- Carries a ring magnet that tells a motor's sensors where the rotor's poles are, so its angle to the rotor magnets sets the timing. It also serves as the rotor's rear balancing plane.
- Datum: the rear end of the rotor core (22.36 mm in diameter), level with the ends of four magnets, each 15 mm wide, from 11.2 to 13.7 mm radius, at 0°, 90°, 180° and 270°. Those at 0° and 180° have north outward. Tape wound over the magnets runs straight across the gaps between them, 13.1 mm from the axis at its nearest.
- Ring magnet: four poles, 26 mm outside, 4 wide, bore 14 mm with two flats 12 apart, in line with the rim's south poles. It belongs 7.5 to 11.5 mm behind the datum, flats facing 0° and 180°; it is glued.
- Shaft: 9.98 mm, plain. The rear bearing starts at 14 mm; a puller needs 2 mm in front of it.
- The stator bore is 29 mm. The part must not short the magnets.

Timing here is a matter of geometry: one piece has to touch both sets of magnets. At the front, four lugs 2 mm long stand between the rotor magnets, which sit in the 15.1 mm gaps between the lugs. At the rear, two flats 11.96 mm apart, in line with two of those gaps, take the ring magnet. The ring fits only flat to flat, and half a turn makes no difference. The lugs would also enter a quarter turn off, so the bush must be bonded with its flats toward the north magnets.

The material is brass, which leaves both magnetic fields alone and is easy to drill for balance. The 26 mm flange, 4 mm thick, is there for those cuts.

A 17 mm neck spans the distance to the ring and gives it a shoulder. The seat is 13.96 mm, with 0.02 mm all round for glue, and about 1 mm of wall remains under the flats. Seat and 10 mm bore are cut in one chucking so that the ring runs true. At 11.5 mm long without its lugs, the bush leaves 2.5 mm for the puller.

CAD program (CadQuery, mm):

```python
"""Sensor bush. Its flange is the rotor's second balancing plane."""

import cadquery as cq

LEAD_IN = 0.3
HUB_BORE = 10  # H7
POLES = 4
MAGNET_W = 15
MAGNET_T = 2.5
ROTOR_D, WRAP_T = 28, 0.3
BOND = 0.02  # glue line
MAGNET_D = ROTOR_D - 2 * WRAP_T
CORE_D = MAGNET_D - 2 * MAGNET_T
RING_D, RING_W = 26, 4  # the flange
LUG_H, LUG_PLAY = 2, 0.1  # the lugs stand between the magnets and space them
LUG_BORE, LUG_GAP = CORE_D + 2 * LUG_PLAY, MAGNET_W + LUG_PLAY
BUSH_D, BUSH_L = 17, 11.5  # it ends 2.5 short of the rear bearing, for a puller's claws
SENSOR_RING_BORE = 14
SENSOR_RING_W = 4
SENSOR_RING_FLATS = 12  # the south poles of the ring's rim are in line with the flats of its bore, and the north magnets with the bush's


def lugged_flange():
    """z = 0 lies on the core, and the lugs reach over it."""
    core = cq.Workplane("XY").circle(LUG_BORE / 2).extrude(-LUG_H)
    gap = cq.Workplane("XY").rect(ROTOR_D, LUG_GAP).extrude(-LUG_H)
    return (
        cq.Workplane("XY", origin=(0, 0, -LUG_H))
        .circle(RING_D / 2)
        .extrude(LUG_H + RING_W)
        .edges("%CIRCLE")
        .chamfer(LEAD_IN)
        .cut(core)
        .cut(gap)
        .cut(gap.rotate((0, 0, 0), (0, 0, 1), 360 / POLES))
    )


seat, step = SENSOR_RING_BORE - 2 * BOND, BUSH_L - SENSOR_RING_W
flats = (
    cq.Workplane("XY", origin=(0, 0, step))
    .rarray(SENSOR_RING_FLATS - 2 * BOND + BUSH_D, 1, 2, 1)
    .rect(BUSH_D, BUSH_D)
    .extrude(SENSOR_RING_W)
)
bush = (
    cq.Workplane("XY")
    .circle(BUSH_D / 2)
    .extrude(step)
    .faces(">Z")
    .workplane()
    .circle(seat / 2)
    .extrude(SENSOR_RING_W)
    .faces(">Z")
    .edges()
    .chamfer(LEAD_IN)
    .cut(flats)
    .union(lugged_flange())
    .faces(">Z")
    .workplane()
    .hole(HUB_BORE)
    .edges(cq.selectors.RadiusNthSelector(0))
    .chamfer(LEAD_IN)
)

result = bush
```
